- The surface on which a steel shelf pod rests while a vehicle carries and turns it. The pod must not slip.
- Below: a flat, painted aluminium rim, from 239.5 to 297.5 mm radius. Recessed screw heads lie in it at 251 and 274 mm; staff must be able to reach them at an overhaul.
- Above: the pod's flat steel underside, sometimes dusty or damp.
- Height: at most 4 mm above the rim, as the vehicle has to pass under standing pods.
- Load: 600 kg, with up to 1.35 m/s² when braking and 150 N m when turning.
- It wears and is replaced on site.
- 20,000 a year.

Grip decides this part. Braking asks for a friction coefficient of 1.35 / 9.81 = 0.14, and turning for 150 / (5,890 × 0.268) = 0.10. Rubber on steel has a good margin over both together; bare paint, dusty or damp, might not. I choose NBR, compression moulded as one flat ring.

It covers the rim from 240 to 296 mm radius. The 600 kg then presses with only about 0.06 MPa, so 3.2 mm of rubber is enough and keeps the vehicle low.

Twelve radial grooves, 3 mm wide and 1 mm deep, run out at both edges and give dust and water a way out from under the pod. The upper edges are drawn in and rounded, so a pod that slides on doesn't catch them.

Screws through the rubber would meet the pod as it wears. An adhesive film holds the ring, and it peels off to uncover the table's screws.

CAD program (FreeCAD, mm):

```python
"""Contact ring."""

import FreeCAD as App
import Part
from FreeCAD import Vector

HEIGHT = 197.7
TABLE_Z = 194.5
PAD_R, PAD_FIELDS, PAD_FIRST = (240, 296), 12, 7
AXIS = Vector(0, 0, 1)

thickness = HEIGHT - TABLE_Z
outside = Part.makeCone(PAD_R[1], PAD_R[1] - 0.6, thickness)
inside = Part.makeCone(PAD_R[0], PAD_R[0] + 0.6, thickness)
ring = outside.cut(inside)

# Round both upper rims
rims = [e for e in ring.Edges if isinstance(e.Curve, Part.Circle) and e.CenterOfMass.z > thickness - 0.01]
ring = ring.makeFillet(1, rims)

# Radial grooves between the pad fields
groove = Part.makeBox(70, 3, 2, Vector(sum(PAD_R) / 2 - 35, -1.5, thickness - 1))
grooves = [groove.rotated(Vector(0, 0, 0), AXIS, k * 360 / PAD_FIELDS) for k in range(PAD_FIELDS)]
ring = ring.cut(grooves)

result = ring.rotated(Vector(0, 0, 0), AXIS, PAD_FIRST)
Part.show(result)
```
